- Bonds a layer of solar cells to the rear glass and keeps water and air out. Light from the ground must pass through it.
- Datum: the centre of the glass, which is 1128 mm in x and 2272 mm in y.
- Wires on the cells' rear stand 0.365 mm behind the cells' middle plane, where this layer meets a similar one in front. The glass carries white enamel 0.05 mm thick.
- Six upright copper tails pass through, each 0.3 mm in x and 6 mm in y. They stand at y = 0, 3 mm either side of x = −367, 0 and 367 mm.
- It is laid over the tails by machine, then heated under vacuum.
- Service: −40 to 85 °C, 30 years outdoors.
- Needed: 1,000,000 a year.

The wires set the thickness. At 0.4 mm, less the enamel, only 0.35 mm would remain for wires that need 0.365 mm, and they would press on the pane. A 0.5 mm sheet leaves 0.085 mm over them, and more rubber flows into the gaps between cells.

I choose clear, unfilled EPDM, supplied uncured and compounded with a silane coupling agent. Plain EPDM is non-polar and would peel from the glass in the damp; the silane ties it to the pane as it cures. It softens in the laminator, wets glass and copper, and then cross-links so that it can't creep in the sun. Its saturated chain stands weather well.

The sheet is cut to the full size of the glass, so the bond reaches the edge. Six slits of 8 × 1.5 mm let the tails through, with 1 mm of room at each end and 0.6 mm on each face. A round hole for each pair would be easier to thread but would leave more to fill. All cuts go straight through, so one die stroke can make them.

CAD program (CadQuery, mm):

```python
"""Rear film."""

import cadquery as cq

LENGTH, WIDTH = 2278, 1134
EDGE = 3
FILM_T = 0.5
PANE_L, PANE_W = LENGTH - 2 * EDGE, WIDTH - 2 * EDGE
TAIL_X = 3
SLIT_L = 8
SLIT_W = 1.5
EXIT_X = 367
EXITS = [-EXIT_X, 0, EXIT_X]
SLITS = [(x + side * TAIL_X, 0) for x in EXITS for side in (-1, 1)]

result = (
    cq.Workplane("XY")
    .rect(PANE_W, PANE_L)
    .pushPoints(SLITS)
    .slot2D(SLIT_L, SLIT_W, 90)
    .extrude(FILM_T)
)
```
